- Carries a belt axis's drive pulley and, overhung, the large pulley of its reduction.
- Datum: middle of the drive belt, plus toward the reduction.
- Drive pulley: -13.5 to 13.5, bore 17, pressed on. Large pulley: 41 to 66, bore 14, must come off for service. Both have keyways for 5 x 5 x 20 keys.
- Bearings 15 x 32 x 9, at 19 to 28 and -19 to -28. The one on the minus side floats in its housing and must stay on the shaft.
- Slip-on rings, bore 15.05: 13.5 to 19 and -13.5 to -19, between drive pulley and bearings; 28 to 41, between the plus bearing and the large pulley, which is clamped against it.
- Loads: 1,000 N at 0; 219 N the opposite way at 44; 7.6 N m peak torque, reversing; 750 rpm.
- 600 a year.

Reversing torque and rotating bending call for steel: C45, turned, keyed, and its seats ground in one holding so that pulleys and bearings run true together.

The diameters fall from 17 in the middle to 15 at the bearings and 14 at the outer end, so each part slides over the smaller seats and fits only on its own. The middle is 0.02 over the pulley's bore; the journals are k5.

The two pulls leave 596 N on the minus bearing. At the drive pulley that is 596 × 23.5 = 14,000 N mm. With the 3 mm key seat cut away, taken as a 14 mm round, the stress is 52 MPa, and about 70 MPa when peak thrust near the motor end raises the belt's pull to 1,400 N.

A clip groove just outside the minus bearing keeps it on. The other end stops at 65, 1 short of the hub, so that a washer under an M5 screw clamps the large pulley and not the shaft.

The model, in build123d:

```python
"""Drive shaft."""

import math
from collections import namedtuple
from build123d import *

B6002 = (15, 32, 9, 20.4)
PULLEY_W = 27
BEARING_AT = 19
SPACER_D = 20
SHAFT_RIGHT = -32
SHAFT_STEP = 40
SHAFT_LEFT = 65
DRIVE_BORE = 17
SEAT_D = 14
KEY_W = 5
KEY_L = 20
KEY_AT = 52.5
KEY_DEPTH = 3
END_PLAY = 0.1  # between the minus bearing and its clip
PRESS = 0.02
THREADS = {3: (0.5, 3.4, 6.5), 4: (0.7, 4.5, 8), 5: (0.8, 5.5, 10), 6: (1, 6.6, 11)}
DRILL_POINT, MOUTH = 140, 0.3
WAYS = {"+X": (1, 0, 0), "-X": (-1, 0, 0), "+Y": (0, 1, 0), "-Y": (0, -1, 0), "+Z": (0, 0, 1), "-Z": (0, 0, -1)}
Holes = namedtuple("Holes", "name face points d depth through thread ream length cbore sink", defaults=(0, 0, 0, None, 0))


def tapped(name, face, points, m, length, through=False):
    pitch = THREADS[m][0]
    return Holes(name, face, points, round(m - pitch, 1), length if through else length + 3 * pitch, through, thread=m, length=length)


def hole_outline(holes):
    """Half the section of a hole, from its mouth down."""
    r = (holes.thread or holes.ream or holes.d) / 2
    if holes.cbore:
        points = [(holes.cbore[0] / 2, 0), (holes.cbore[0] / 2, -holes.cbore[1]), (r, -holes.cbore[1])]
    elif holes.sink:
        points = [(holes.sink / 2, 0), (r, r - holes.sink / 2)]
    elif holes.thread or holes.ream:
        points = [(r + MOUTH, 0), (r, -MOUTH)]
    else:
        points = [(r, 0)]
    if holes.through:
        return [(0, 0), *points, (r, -holes.depth), (0, -holes.depth)]
    if holes.length:
        points += [(r, -holes.length), (holes.d / 2, -holes.length)]
    point = holes.d / 2 / math.tan(math.radians(DRILL_POINT / 2))
    return [(0, 0), *points, (holes.d / 2, -holes.depth), (0, -holes.depth - point)]


def drill(*hole_sets):
    """Cuts sets of holes from the part that is being built."""
    for holes in hole_sets:
        tool = Solid.revolve(Face(Wire.make_polygon([(r, 0, z) for r, z in hole_outline(holes)])), 360, Axis.Z)
        with Locations(*[Plane(point, z_dir=WAYS[holes.face]) for point in holes.points]):
            add(tool, mode=Mode.SUBTRACT)


def rounded_edges(corners):
    """The outline's corners as (start, middle, end) of their arcs; a sharp corner is one point."""
    arcs = []
    for before, corner, after in zip([corners[-1], *corners], corners, [*corners[1:], corners[0]]):
        at, radius = Vector(corner[:2]), corner[2] if len(corner) > 2 else 0
        back, on = (Vector(before[:2]) - at).normalized(), (Vector(after[:2]) - at).normalized()
        half = math.acos(max(-1, min(1, back.dot(on)))) / 2
        reach = radius / math.tan(half)
        arcs.append((at + back * reach, at + (back + on).normalized() * (radius / math.sin(half) - radius), at + on * reach) if radius else (at,))
    return arcs


def outline(corners):
    arcs = rounded_edges(corners)
    with BuildSketch() as sketch:
        with BuildLine():
            for arc, following in zip(arcs, [*arcs[1:], arcs[0]]):
                if len(arc) == 3:
                    ThreePointArc(*arc)
                if (following[0] - arc[-1]).length > 1e-6:
                    Line(arc[-1], following[0])
        make_face()
    return sketch.sketch


def rectangle(x0, x1, y0, y1, radius=0):
    return [(x0, y0, radius), (x1, y0, radius), (x1, y1, radius), (x0, y1, radius)]


def turned(profile, mode=Mode.ADD):
    """Revolves a profile of (diameter, z) corners about Z."""
    revolve(Plane.XZ * outline([(d / 2, z) for d, z, *_ in profile]), Axis.Z, mode=mode)


JOURNAL_D, LEAD_IN = B6002[0] + 0.01, 0.5  # k5
BEARING_FACE = BEARING_AT + B6002[2]
CLIP_AT, CLIP_GROOVE_D, CLIP_GROOVE_W = BEARING_FACE + END_PLAY, 12, 1.35  # DIN 6799 size 12
END_SCREW = tapped("end screw", "+Z", [(0, 0, SHAFT_LEFT)], 5, 11)
KEY_SEATS = [(SEAT_D / 2 - KEY_DEPTH, KEY_AT), (DRIVE_BORE / 2 - KEY_DEPTH, 0)]  # floor and middle, for the large pulley and the drive pulley


def drive_shaft_profile(stock=0):
    half, lead, journal, middle, seat = PULLEY_W / 2, LEAD_IN + stock / 2, JOURNAL_D + stock, DRIVE_BORE + PRESS + stock, SEAT_D + stock
    return [
        (0, SHAFT_RIGHT), (journal - 2 * lead, SHAFT_RIGHT), (journal, SHAFT_RIGHT + lead), (journal, -half),
        (middle - 2 * MOUTH - stock, -half), (middle, lead - half), (middle, half), (journal, half),
        (journal, SHAFT_STEP - lead), (seat, SHAFT_STEP - stock / 2), (seat, SHAFT_LEFT - lead), (seat - 2 * lead, SHAFT_LEFT), (0, SHAFT_LEFT)]


with BuildPart() as part:
    turned(drive_shaft_profile())
    turned(rectangle(CLIP_GROOVE_D, SPACER_D, -CLIP_AT - CLIP_GROOVE_W, -CLIP_AT), Mode.SUBTRACT)
    for floor, at in KEY_SEATS:
        with BuildSketch(Plane.YZ.offset(floor)):
            with Locations((0, at)):
                SlotOverall(KEY_L, KEY_W, rotation=90)
        extrude(amount=KEY_W, mode=Mode.SUBTRACT)
    drill(END_SCREW)

result = part.part
```
